Fix a braided rubber hose, 9 mm outside and 4 mm inside, onto a steel nipple for good. Distances run from the nipple's hexagon face along its stem.

The nipple has a neck of 6.2 mm for the first 1.2 mm, then a 7 mm collar up to 2.5 mm, where the hose's end butts. Beyond that is a 4 mm stem with three barbs of 4.8 mm, whose holding faces are at 6.5, 10.5 and 14.5 mm; the stem ends at 17.5 mm.

Grease at 207 bar tries to part hose and nipple with about 260 N, and users tug and bend the hose as well. The joint must be tied to the nipple itself, not just to the rubber. Damp and dirt are normal. Each gun has two such ends, so 100,000 a year.

Squeezing the hose onto the barbs gives the seal, but the pull should end in steel. So the ferrule is a cup whose 1.1 mm floor closes into the nipple's 1.2 mm neck, behind the collar. Its hole must first pass the 7 mm collar. The thick rim therefore starts 0.9 mm larger and is swaged to 12 mm, which shuts the hole to 6.2 mm. The 260 N then bears on about 8 mm² of collar, or 31 MPa.

The cup is 19 mm long and covers the whole stem. Six flats, 10 mm across, are crimped over its outer 14 mm, and all three barbs lie under them. The wall there is 1.1 mm, so the hose's 2.5 mm of rubber and braid is pressed to 1.5 mm over the barbs' crests. The flats begin on a 2.5 mm ramp.

It has to fold without cracking, so it is soft C10C, cold formed and pierced, and zinc plated before crimping.

The model, in CadQuery:

```python
"""Ferrule. As crimped from end to end: its thick rim is swaged 0.9 smaller, which shuts the floor behind the nipple's collar,
and six flats squeeze the hose's wall by 40% over the barbs' crests."""

import cadquery as cq

NECK_D = 6.2
FERRULE_D, FERRULE_L, CRIMP_AF, CRIMP_L, RIDGE_D = 12, 19, 10, 14, 11.3
FERRULE_FLOOR, CRIMP_WALL, CRIMP_RAMP = 1.1, 1.1, 2.5

r, ridge, flat, start = FERRULE_D / 2, RIDGE_D / 2, CRIMP_AF / 2, FERRULE_L - CRIMP_L

dent = (
    cq.Workplane("YZ")
    .polyline([(flat, FERRULE_L), (flat, start), (r + 0.2, start - CRIMP_RAMP), (r + 0.2, FERRULE_L)])
    .close()
    .extrude(r, both=True)
)

room = (
    cq.Workplane("XY", origin=(0, 0, FERRULE_FLOOR))
    .circle(ridge - CRIMP_WALL - 0.2)
    .extrude(FERRULE_L - FERRULE_FLOOR)
)

ferrule = (
    cq.Workplane("XZ")
    .moveTo(NECK_D / 2, 0)
    .lineTo(r - 0.5, 0)
    .tangentArcPoint((r, 0.5), relative=False)
    .lineTo(r, start - CRIMP_RAMP)
    .lineTo(ridge, start)
    .lineTo(ridge, FERRULE_L)
    .lineTo(NECK_D / 2, FERRULE_L)
    .close()
    .revolve(360, (0, 0, 0), (0, 1, 0))
)

for i in range(6):
    room = room.cut(dent.translate((0, -CRIMP_WALL, 0)).rotate((0, 0, 0), (0, 0, 1), 60 * i))
    ferrule = ferrule.cut(dent.rotate((0, 0, 0), (0, 0, 1), 60 * i))

result = ferrule.cut(room)
```
